This gas-tight base carries one breaker pole and its drive shaft. Origin: pole axis at the beam's top; x along the beam, z up; mm.

- Beam: hole 246 × 208 centred at x −26; M16 bolts at 240 × 270; 1.5 foam round the hole, to be pressed to 1. Depth available: 230.
- Porcelain above: bore 150, eight M12 on 280, two O-rings of 5 cord, 160 and 182 inside.
- Shaft along y at x −90, z −124: bearings 62 × 16, inner faces at y ±36; 96 diameter caps at y ±64, four M8 on 80.
- A 100 lever with its rod enters from above and swings ±37° toward +x.
- Gas port M12 × 1.5: x 30, z −110, facing rear at y 64.
- Bursting disc M60, sealing inside the floor: x 10.

SF6 at 0.4 MPa; the disc opens at 0.9. Line pulls: 750 N at z 1890 and at z 916. Outdoors. 1200 a year.

The shaft lies outside the porcelain's bore, so the room is 219 mm long at the top, under a 148 × 104 mm mouth. A steel core couldn't be drawn out, so A356 is cast in a metal die round a sand core. At 1200 a year the die pays. The outside has 2° of draft.

A 320 mm square plate spreads the pole's load. Both line pulls give 750 N × (1.890 + 0.916 m) = 2.1 kN m, or 4.4 kN on each of two M16 bolts across 240 mm. The plate stands on two milled strips. Between them it is relieved by 1 mm, which is the foam's pressed height.

The case has 8 mm walls and hangs 222 mm deep. Its bearing bosses stand inward, which leaves the outside free for the caps, and both seats are bored in line. Two flange threads lie over the gas room. Bosses below keep them blind, so they can't leak.

Inside the floor, a raised land is faced for the bursting disc's seal.

CAD program (build123d, mm):

```python
"""Crank housing. The pole's base; the case under it hangs inside the beam"""

from math import acos, cos, radians, sin, tan
from build123d import *

def polar(radius, angle, about=(0, 0)):
    return about[0] + radius * cos(radians(angle)), about[1] + radius * sin(radians(angle))


def across(width, middle=0):
    return middle - width / 2, middle + width / 2


def circle_of(count, diameter, start=0):
    return [polar(diameter / 2, start + 360 * k / count) for k in range(count)]


def corners_of(width, height):
    return [(i * width / 2, j * height / 2) for i in (-1, 1) for j in (-1, 1)]


BASE, BASE_T = 320, 26
BASE_BOLTS = corners_of(240, 270)
BASE_FOOT, BASE_RELIEF, FOOT_SLOPE = 46, 1, 60  # the base stands on two milled strips
CASE_X, CASE_W, CASE_H, CASE_WALL, CASE_MOUTH, CASE_PORT_BOSS = (-143, 92), 144, 222, 8, (148, 104, 50), 13
DRAFT = 2
SPOT_DEPTH = 1
FLANGE_BOLT_COUNT, FLANGE_BOLT_START = 8, 22.5
FLANGE_BOLTS = circle_of(FLANGE_BOLT_COUNT, 280, FLANGE_BOLT_START)
SUPPORT_RINGS = (160, 182)
RING_GROOVE = (6.6, 3.9)
BURST_X = 10
BURST_HOLE = 60.1
BURST_SPOT_D = 84
BURST_PAD_D, BURST_PAD_H, BURST_PAD_CAST = 78, 0.5, 2  # the seal's land inside the floor, faced to Ra 0.8
SHAFT_X, SHAFT_DROP = -90, 124
POLE_BEARING_Y = 36
BOSS_Y = 64
BOSS_D = 96
CAP_SCREWS, CAP_LUG = circle_of(4, 80, 45), 26
NJ206 = (30, 62, 16)
GAS_PORT = (30, -110)
COARSE = {4: 0.7, 5: 0.8, 6: 1, 8: 1.25, 10: 1.5, 12: 1.75, 16: 2, 20: 2.5}
SNUG = 0.008  # onto the shaft in a rolling bearing, k5, and off the bore round it, K7
UP = (Align.CENTER, Align.CENTER, Align.MIN)
DOWN = (Align.CENTER, Align.CENTER, Align.MAX)
FLIP = Rot(180, 0, 0)


def outline(*corners, plane=Plane.XY):
    """A closed outline; a third number rounds that corner."""
    if sum(a[0] * b[1] - a[1] * b[0] for a, b in zip(corners, corners[1:] + corners[:1])) < 0:
        corners = corners[::-1]
    points, turns = [Vector(*c[:2]) for c in corners], []
    for corner, before, here, after in zip(corners, points[-1:] + points, points, points[1:] + points[:1]):
        if len(corner) == 2:
            turns.append([here])
            continue
        back, on = (before - here).normalized(), (after - here).normalized()
        half, radius = acos(back.dot(on)) / 2, corner[2]
        turns.append([here + back * radius / tan(half), here + (back + on).normalized() * (radius / sin(half) - radius), here + on * radius / tan(half)])
    edges = []
    for turn, following in zip(turns, turns[1:] + turns[:1]):
        if len(turn) == 3:
            edges.append(Edge.make_three_point_arc(*turn))
        if (turn[-1] - following[0]).length > 1e-6:
            edges.append(Edge.make_line(turn[-1], following[0]))
    return plane * Face(Wire(edges))


def section(*corners):
    """Half the section of a round piece, as (radius, z)."""
    return outline(*corners, plane=Plane.XZ)


def rounded(width, height, radius, at=(0, 0), z=0):
    with BuildSketch(Plane.XY.offset(z)) as sketch:
        with Locations(at):
            RectangleRounded(width, height, radius)
    return sketch.sketch


def facing(point, way):
    """A place whose z points that way, out of a face."""
    return Plane(point, z_dir=way).location


def level(points, z):
    return [(x, y, z) for x, y in points]


def drill(diameter, depth, *places):
    with Locations(*places):
        Cylinder(diameter / 2, depth, align=DOWN, mode=Mode.SUBTRACT)


def core_hole(size, pitch):
    return round(size - pitch + 0.01, 1)


def tap(size, depth, *places, pitch=None):
    """A blind thread; its core hole goes two pitches deeper."""
    pitch = pitch or COARSE[size]
    drill(size, depth, *places)
    drill(core_hole(size, pitch), depth + 2 * pitch, *places)


def lead_in(diameter, size, *places):
    with Locations(*places):
        Cone(diameter / 2, diameter / 2 + size, size, align=DOWN, mode=Mode.SUBTRACT)


def boss(diameter, start, end, at=(0, 0)):
    with Locations((*at, min(start, end))):
        Cylinder(diameter / 2, abs(end - start), align=UP)


def ring_groove(bore, z):
    width, depth = RING_GROOVE
    revolve(section((bore / 2, z), (bore / 2 + width, z), (bore / 2 + width, z + depth), (bore / 2, z + depth)), mode=Mode.SUBTRACT)


CASE_SHAFT = Plane.XZ * Pos(SHAFT_X, -SHAFT_DROP)
CASE_SEATS = [facing((SHAFT_X, side * BOSS_Y, -SHAFT_DROP), (0, side, 0)) for side in (-1, 1)]
BURST_SEAT, BURST_GRIP = Pos(BURST_X, 0, SPOT_DEPTH - CASE_H) * FLIP, CASE_WALL - SPOT_DEPTH + BURST_PAD_H
CASE_PORT = facing((GAS_PORT[0], BOSS_Y, GAS_PORT[1]), (0, 1, 0))


def tub(inset):
    with BuildSketch(Plane.XY.offset(BASE_RELIEF)) as rim:
        with Locations((sum(CASE_X) / 2, 0)):
            Rectangle(CASE_X[1] - CASE_X[0] - 2 * inset, CASE_W - 2 * inset)
    extrude(rim.sketch, inset - CASE_H - BASE_RELIEF, taper=DRAFT)


def bearing_boss():
    """A hub round the cored seat, a pad behind the spot face and a lug for each screw."""
    cored, hub, pad, depth = NJ206[1] / 2 - 2.5, NJ206[1] / 2 + CASE_WALL, BOSS_D / 2 + 6, BOSS_Y - POLE_BEARING_Y + 1
    with BuildPart() as part:
        revolve(section((cored, 0), (cored, -depth), (hub, -depth), (hub, -CASE_WALL, 3), (pad, -CASE_WALL), (pad + CASE_WALL, 0)))
        for at in CAP_SCREWS:
            boss(16, 0, -CAP_LUG, at)
    return part.part


def crank_room():
    """What the sand core leaves open; the bosses of bearings, gas port, bursting disc and two flange bolts stand into it."""
    with BuildPart() as part:
        tub(CASE_WALL)
        fillet(part.edges(), CASE_WALL)
        drill(38, CASE_PORT_BOSS, CASE_PORT)
        fillet(part.edges(Select.NEW), 2)
        with Locations(*CASE_SEATS):
            add(bearing_boss(), mode=Mode.SUBTRACT)
        drill(32, 14, *level([at for at in FLANGE_BOLTS if at[0] < SHAFT_X], BASE_RELIEF))
        extrude(rounded(*CASE_MOUTH), BASE_T)
        with Locations((BURST_X, 0, CASE_WALL - CASE_H)):
            Cone(BURST_PAD_D / 2, BURST_PAD_D / 2 - BURST_PAD_CAST, BURST_PAD_CAST, align=UP, mode=Mode.SUBTRACT)
    return part.part


def crank_housing_casting():
    """Drafted from the top face down."""
    with BuildPart() as part:
        tub(0)
        fillet(part.edges().filter_by_position(Axis.Z, -CASE_H - 1, 0), 2 * CASE_WALL)
        extrude(rounded(BASE, BASE, 12, z=BASE_T), BASE_RELIEF - BASE_T, taper=DRAFT)
        underside = part.faces().filter_by(Plane.XY).sort_by(Axis.Z)[1]
        fillet(underside.inner_wires()[0].edges(), 5)
        for y in across(BASE - BASE_FOOT - 2):
            extrude(rounded(BASE - 4, BASE_FOOT - 2, 10, (0, y), BASE_RELIEF), -BASE_RELIEF, taper=FOOT_SLOPE)
        add(crank_room(), mode=Mode.SUBTRACT)
    return part.part


def each(frames, places):
    """Every place, given as a location or a point, in every frame."""
    return [frame * (place if isinstance(place, Location) else Pos(*place)) for frame in frames for place in places]


def up(z):
    return Pos(0, 0, z)


with BuildPart() as part:
    add(crank_housing_casting())
    drill(BOSS_D + 2, 10, *[seat * Pos(0, 0, 10) for seat in CASE_SEATS])
    drill(28, 10, CASE_PORT * Pos(0, 0, 10))
    with Locations(CASE_SHAFT):
        Cylinder((NJ206[1] - SNUG) / 2, 2 * BOSS_Y, mode=Mode.SUBTRACT)
    lead_in(NJ206[1] - SNUG, 1, *CASE_SEATS)
    tap(8, 18, *each(CASE_SEATS, CAP_SCREWS))
    drill(12, 20, CASE_PORT)
    drill(BURST_SPOT_D, SPOT_DEPTH, BURST_SEAT * up(SPOT_DEPTH))
    drill(BURST_SPOT_D, BURST_PAD_CAST, BURST_SEAT * up(-BURST_GRIP))
    drill(BURST_HOLE, BURST_GRIP, BURST_SEAT)
    drill(18, BASE_T, *level(BASE_BOLTS, BASE_T))
    tap(12, BASE_T, *level(FLANGE_BOLTS, BASE_T))
    for bore in SUPPORT_RINGS:
        ring_groove(bore, BASE_T - RING_GROOVE[1])

result = part.part
```
